Design the cooling element that sits in the coolant tank of a laboratory chiller. Refrigerant boils inside it; water or water-glycol flows round it.

Datum: x from the cabinet's mid-plane, y back from the front, z up from the bench.
- Duty: 500 W, with about 12 K between coolant and refrigerant; 25 bar at most.
- Tank inside: x from -106.8 to 70.8, y from 201.9 to 366.1, floor at z = 279.9. Lid: top face at z = 410.
- The coolant can sink to z = 339; the surface counted for the duty must stay below.
- Feed fitting: spigot 7.9, pointing down at (-88, 236, 428). Outlet pipe: 7.94 outside, at (30, 236, 428). Both are brazed, 7 deep.
- Keep clear: a return tube, 9.5 thick, at (-49, 295); sensors at (-18, 258) and (4, 288), up to 8 thick; one of 6 at (52, 345).
- No joint may lie in the coolant.
- 1,500 a year.

Without joints in the coolant, the element must be one tube from end to end. I take 304 stainless, 9.525 × 0.75: it resists water and glycol, can be welded into the lid, and its 8.0 bore fits both connections. At 25 bar it sees 2.5 × 8.0 / 1.5 = 13 MPa.

One winding of that height, at a radius of 70, would have only 0.046 m². So the tube winds down at a radius of 70, crosses inwards at the bottom, and winds up again at 48, with 3.5 turns each. The windings alone give 2π × 118 × 3.5 × π × 9.525 = 0.078 m². For 500 W at 12 K that asks for about 530 W/m²K, which a test must confirm.

The pitch of 12.5 leaves 3 between turns. The coil's top is at z = 335.8, 3 under the lowest level, and its underside clears the floor by 2.6. The open middle, 86 across, takes the return tube and two sensors. The tails bend at a radius of 30 and rise 18 above the lid, where a torch can reach them.

The part in build123d (millimetres):

```python
"""Evaporator."""

from collections import namedtuple
from math import radians, tan
from build123d import *

X = Vector(1, 0, 0)
CUT = Mode.SUBTRACT
COIL = 9.525
WALL = 0.75
COIL_X, COIL_Y, COIL_TOP, COIL_R, INNER_R, COIL_PITCH, COIL_TURNS, TAIL_R = -18, 284, 331, 70, 48, 12.5, 3.5, 30
CROSSOVER_Y = COIL_Y - 57  # the run from one winding to the other passes under the gap between them
TAIL_Y = 236
TAIL_TOP = 428
TAILS = [Vector(x, TAIL_Y, TAIL_TOP) for x in (COIL_X - COIL_R, COIL_X + INNER_R)]
Coil = namedtuple("Coil", "toward radius pitch turns")  # a positive pitch is right-handed
OUTER_END, INNER_START = (Vector(COIL_X + x, COIL_Y, COIL_TOP - COIL_TURNS * COIL_PITCH) for x in (COIL_R, -INNER_R))
EVAPORATOR_LEGS = [[TAILS[0], (TAILS[0].X, TAIL_Y, COIL_TOP), (TAILS[0].X, COIL_Y, COIL_TOP)], Coil(X, COIL_R, COIL_PITCH, COIL_TURNS),
                   [OUTER_END, *((end.X, CROSSOVER_Y, end.Z) for end in (OUTER_END, INNER_START)), INNER_START],
                   Coil(X, INNER_R, -COIL_PITCH, COIL_TURNS), [(TAILS[1].X, COIL_Y, COIL_TOP), (TAILS[1].X, TAIL_Y, COIL_TOP), TAILS[1]]]


def tube(run, d, wall, radius):
    """A tube along a run, its corners bent at a radius."""
    run = [Vector(p) for p in run]
    with BuildPart() as part:
        with BuildLine():
            end = run[0]
            for before, corner, after in zip(run, run[1:], run[2:]):
                into, out = (corner - before).normalized(), (after - corner).normalized()
                setback = radius * tan(radians(into.get_angle(out)) / 2)
                if (corner - into * setback - end).length > 0.01:
                    Line(end, corner - into * setback)
                end = corner + out * setback
                TangentArc(corner - into * setback, end, tangent=into)
            Line(end, run[-1])
        with BuildSketch(Plane(run[0], z_dir=run[1] - run[0])):
            Circle(d / 2)
            Circle(d / 2 - wall, mode=CUT)
        sweep()
    return part.part


legs = EVAPORATOR_LEGS
d = COIL
wall = WALL
bend = TAIL_R

with BuildPart() as part:
    for run, (toward, radius, pitch, turns) in zip(legs[::2], legs[1::2]):
        start = Vector(run[-1])
        heading = (start - Vector(run[-2])).normalized()
        frame = Plane(start + toward * radius, x_dir=-toward, z_dir=toward.cross(heading) if pitch < 0 else heading.cross(toward))
        path = Edge.make_helix(abs(pitch), abs(pitch) * turns, radius, lefthand=pitch < 0)
        with BuildSketch(Plane(start, z_dir=heading)):
            Circle(d / 2)
            Circle(d / 2 - wall, mode=CUT)
        sweep(path=frame * path, is_frenet=True)
    add([tube(run, d, wall, bend) for run in legs[::2]])

result = part.part
```
